Two of these stand either side of a ship's compass and cancel the error from the boat's induced magnetism, so each must magnetise easily in the earth's field and hold little of it. Each is clamped to a flat arm, 9 mm thick and at least 52 mm wide, by an M8 × 25 bolt from below, through an 8.5 mm slot and a 1.6 mm washer. From the arm's top face, the compass needles are 35 mm up, and the magnetic centre should come within 10 mm of that. At the innermost setting the hood's fittings are 40 mm from the bolt's axis. Crew may pull on it with 300 N. It faces salt spray, and 200 are made a year.

More iron corrects more, so the ball is about as large as the 40 mm of room allows: 77 mm in diameter, which leaves 1.5 mm. Its centre is 36.5 mm above the arm, close to the needles' 35 mm.

It is sand cast in iron and painted black against rust. Cast iron may keep some magnetism, so each one is tried near a compass.

A ball cannot sit on a flat arm, so it has a 46 mm foot, which fits within the 52 mm arm. The foot also feeds the casting and gives the lathe a face to cut. Its sides have 3° of draft, and a 5 mm fillet joins it to the ball.

The M8 thread is 20 mm deep; the bolt reaches 25 - 9 - 1.6 = 14.4 mm into it. A 300 N side pull at the top of the ball needs 300 × 75 / 23 = 980 N of bolt tension against tipping, and 1.5 kN against sliding at a friction of 0.2. An M8 brass bolt gives both.

The model, in CadQuery:

```python
"""Sphere."""

import math
import cadquery as cq

PITCH = {2.5: 0.45, 4: 0.7, 5: 0.8, 6: 1, 8: 1.25, 10: 1}
SPHERE_D = 77
SPHERE_UP = 36.5
SPHERE_FOOT_D = 46
BOLT = 8
BOLT_DEPTH = 20


def tapped(d, depth):
    """A blind tapped hole under z = 0, drilled two pitches deeper."""
    drilled = cq.Workplane("XY").circle((d - PITCH[d]) / 2).extrude(-(depth + 2 * PITCH[d]))
    return cq.Workplane("XY").circle(d / 2).extrude(-depth).union(drilled)


def sphere_casting():
    """The ball on its drafted foot."""
    foot = SPHERE_FOOT_D / 2
    radius = SPHERE_D / 2
    fillet = 5
    sin, cos = math.sin(math.radians(3)), math.cos(math.radians(3))

    # centre of the fillet between the foot and the ball
    across = foot * cos + SPHERE_UP * sin + fillet
    along = math.sqrt((radius + fillet) ** 2 - across**2)
    x = across * cos - along * sin
    z = SPHERE_UP - across * sin - along * cos
    share = radius / (radius + fillet)

    return (
        cq.Workplane("XZ")
        .moveTo(0, 0)
        .lineTo(foot, 0)
        .lineTo(x - fillet * cos, z + fillet * sin)
        .tangentArcPoint((x * share, SPHERE_UP + (z - SPHERE_UP) * share), relative=False)
        .threePointArc((radius, SPHERE_UP), (0, SPHERE_UP + radius))
        .close()
        .revolve(360, (0, 0, 0), (0, 1, 0))
    )


sphere = sphere_casting().cut(
    tapped(BOLT, BOLT_DEPTH).rotate((0, 0, 0), (1, 0, 0), 180)
)

result = sphere
```
